A clear panel covers the display and controls on top of a mower. Origin: the dial's axis, at the height of the hull's sealing seat; y forward.

- Outline of the opening above it, right half: (28, −36), (47, −13), (35, 108), corner radii 6, 10 and 4. The hull's opening is 2.2 mm smaller all round.
- A foam gasket on the seat, 3.2 mm thick, is to be squeezed to 2. A frame presses from above, its lip at 3.2 and its top at 4.5.
- The dial's shaft, Ø6, turns and moves 0.5 mm. Its fixed bush, Ø7, ends at −6. An O-ring 5.8 × 1.5 seals there.
- The dial's skirt is Ø38, with its hem at 5.5.
- A soft start key, 36 × 13 mm, lies at y 39.
- Display, 69 × 50 mm, centred at y 76.

It must survive sun, hose jets and knocks. 40,000 a year.

It has to be clear, tough and shaped on both sides, so it is moulded in polycarbonate, in a UV-stabilised grade, since the plain one yellows and turns brittle in the sun.

The panel is 2.5 mm thick. Its edge steps down to a flange of 1.2 mm that reaches 1 mm beyond the outline. The frame's lip bears on that flange, while the panel's top lies flush with the frame, so water runs off.

Under the dial a boss reaches down 9 mm to the bush. It holds a seat of Ø8.4 for the O-ring: 1.2 mm of room for a 1.5 mm cord, a squeeze of 20%. The bush enters the seat by 1 mm and closes it from below. On top, a low ring round the skirt rises 0.8 mm above the dial's hem and shields the gap. A closed ring would hold water up to 1.8 mm deep round the shaft, so this one has a notch on its left and right, 3 mm wide and down to the panel's top, through which the water runs off.

The start key gets a plain opening, so that soft rubber can be moulded into it as a second shot. The part is filled through a 14 mm tab at its front edge, beyond the gasket, where the gate's scar can't cause a leak.

CAD program (FreeCAD, mm):

```python
"""Window. The brief's origin lies at (0, -293, 217) here."""

import math
import FreeCAD as App
import Part
from FreeCAD import Vector

DRAFT = 1
WINDOW = ((28, -329, 6), (47, -306, 10), (35, -185, 4))
WINDOW_Z = (219, 221.5)
WINDOW_SEAT = (-2.2, 1)  # the sealing face, from the outline
WINDOW_STEP = 220.2
WINDOW_TAB = (14, 0.6, 0.6)  # it is filled here, clear of its gasket: width, reach beyond the flange, room for the gate's stub
DIAL_SHAFT = 6
SHAFT_SEAL = (5.8, 1.5, 8.4)  # O-ring round that shaft: bore, cord, its seat
ENCODER = (12.5, 13.4, 6.5, 7, 30)  # PEC11R: body; lengths of bush and shaft over it
DIAL_Y = -293
DIAL_R = (12, 14, 19, 27)  # top, knob, skirt, bezel
START = (36, 13, 3, 0, -254)
BOARD_T = 1.6
PANEL_AT = (0, -277, 195.9)
PANEL_TOP = PANEL_AT[2] + BOARD_T


def both(half):
    """A whole outline from its right half."""
    return (*half, *((-x, *rest) for x, *rest in reversed(half) if x))


def slope(height, angle=DRAFT):
    return abs(height) * math.tan(math.radians(angle))


def corners(points):
    """For each corner: its place, its radius, and the unit ways to the corners before and after."""
    spots = [Vector(x, y, 0) for x, y, _ in points]
    return [(p, points[k][2], (spots[k - 1] - p).normalize(), (spots[(k + 1) % len(spots)] - p).normalize()) for k, p in enumerate(spots)]


def grown(points, by):
    """The convex, counterclockwise outline moved outward by so much, its radii with it."""
    moved = []
    for p, radius, back, on in corners(points):
        first, second = Vector(-back.y, back.x, 0), Vector(on.y, -on.x, 0)
        q = p + (first + second) * (by / (1 + first.dot(second)))
        moved.append((q.x, q.y, radius and max(radius + by, 0.5)))
    return tuple(moved)


def sketch(points, z):
    """A wire through (x, y, corner radius) at the height z."""
    up = Vector(0, 0, z)
    runs = []
    for p, radius, back, on in corners(points):
        p = p + up
        if radius:
            half = back.getAngle(on) / 2
            reach = radius / math.tan(half)
            middle = (back + on).normalize() * (radius * (1 / math.sin(half) - 1))
            runs.append((p + back * reach, p + middle, p + on * reach))
        else:
            runs.append((p,))
    edges = []
    for run, after in zip(runs, runs[1:] + runs[:1]):
        if len(run) == 3:
            edges.append(Part.Arc(*run).toShape())
        edges.append(Part.LineSegment(run[-1], after[0]).toShape())
    return Part.Wire(edges)


def oblong(width, length, radius=0, x=0, y=0):
    return tuple((x + a * width / 2, y + b * length / 2, radius) for a, b in ((1, -1), (1, 1), (-1, 1), (-1, -1)))


def drafted(points, start, end, draft=DRAFT):
    """A prism with the outline at the height start, which narrows toward the height end."""
    return Part.makeLoft([sketch(points, start), sketch(grown(points, -slope(end - start, draft)), end)], True, True)


def turned(points):
    """A solid of (radius, z) revolved about the dial's axis."""
    spots = [Vector(r, DIAL_Y, z) for r, z in points]
    face = Part.Face(Part.makePolygon(spots + spots[:1]))
    return face.revolve(Vector(0, DIAL_Y, 0), Vector(0, 0, 1), 360)


def peg(diameter, start, end):
    """A round prism with this diameter at the height start, which narrows toward the height end."""
    return turned(((0, start), (diameter / 2, start), (diameter / 2 - slope(end - start), end), (0, end)))


def at_height(part, z):
    return [e for e in part.Edges if all(abs(v.Z - z) < 0.01 for v in e.Vertexes)]


BUSH_TOP = PANEL_TOP + ENCODER[2] + ENCODER[3]
SEAL_ROOM = (BUSH_TOP - 1, BUSH_TOP + 1.9)


def window_tab():
    width, reach, _ = WINDOW_TAB
    return oblong(width, 2 * reach, 0, 0, WINDOW[-1][1] + WINDOW_SEAT[1])


def make_window():
    low, high = WINDOW_Z
    *_, skirt, bezel = DIAL_R
    shaft, seat, (mouth, roof) = DIAL_SHAFT, SHAFT_SEAL[2], SEAL_ROOM
    window = drafted(grown(both(WINDOW), WINDOW_SEAT[1]), low, WINDOW_STEP)
    window = window.makeFillet(0.5, at_height(window, WINDOW_STEP))
    window = window.fuse([drafted(window_tab(), low, WINDOW_STEP), drafted(grown(both(WINDOW), -0.2), WINDOW_STEP, high)]).removeSplitter()
    ring = turned(((skirt + 0.8, high - 1), (bezel, high - 1), (bezel, high), (bezel - 4.5, high + 1.8), (skirt + 1, high + 1.8)))
    window = window.fuse(ring).removeSplitter()
    window = window.cut(drafted(oblong(2 * bezel + 2, 3, 0, 0, DIAL_Y), high, high + 2, -DRAFT)).removeSplitter()  # notches that drain the ring to the left and right
    window = window.fuse(peg(seat + 3.8, low, mouth)).removeSplitter()
    bore = turned(((0, mouth), (seat / 2 + 0.4, mouth), (seat / 2, mouth + 0.4), (seat / 2, roof), (shaft / 2 + 0.2, roof), (shaft / 2 + 0.1, high), (0, high)))
    window = window.cut(bore)
    window = window.cut(drafted(oblong(*START), low, high, 0))
    return window.removeSplitter()


result = make_window()
Part.show(result)
```
